A retractable blade stops steel plates at the end of a roller line. This part guides the blade near its top and passes the blow into the stand. The datum is the blade's centre, with the feed direction positive.

- The blade is 150 wide and 20 thick, and slides vertically.
- Two upright cheeks carry the part. Their top edges lie 85 to 100 mm to each side, from -25 to 75 along the feed. It is welded to them.
- Load: 29 kN from the blade, in the feed direction.
- The work passes 25 mm above the cheeks' tops and must not touch.
- Scale falls on it and must not jam the blade.
- Production is 60 stands a year.

Since the blow always comes from one side, the material belongs behind the blade. The plate is 200 x 100, the outline of the cheeks, and its slot lies toward the front. That leaves a 14 mm strip ahead of the blade and 64 mm behind it.

The rear strip works as a beam lying flat between the cheeks, 185 mm from centre to centre. With all 29 kN in the middle, the moment is 29 x 185 / 4 = 1.34 kN m. At 15 x 64 mm this gives 131 MPa, within S235. The wide blade spreads the load, so the true figure is lower.

At 15 mm thick, the plate stays 10 mm below the work. The slot is 152 x 22, 1 mm free on each side, which lets scale fall through. Laser cutting gives the whole shape in one step, and the slot needs no machining.

The part in build123d (millimetres):

```python
"""Stand top."""

from build123d import *

STOP_Y = 175
STOP_W = 150
STOP_T = 20
STOP_PLAY = 1
STAND_X = (85, 100)
STAND_Y = (135, 150, 250)
STAND_T = 15
CUT = Mode.SUBTRACT


def rect(x0, x1, y0, y1, r=0, mode=Mode.ADD):
    with Locations(((x0 + x1) / 2, (y0 + y1) / 2)):
        RectangleRounded(x1 - x0, y1 - y0, r, mode=mode) if r else Rectangle(x1 - x0, y1 - y0, mode=mode)


with BuildPart() as part:
    with BuildSketch():
        rect(-STAND_X[1], STAND_X[1], STAND_Y[1] - STOP_Y, STAND_Y[2] - STOP_Y, 3)
        Rectangle(STOP_W + 2 * STOP_PLAY, STOP_T + 2 * STOP_PLAY, mode=CUT)
    extrude(amount=STAND_T)

result = part.part
```
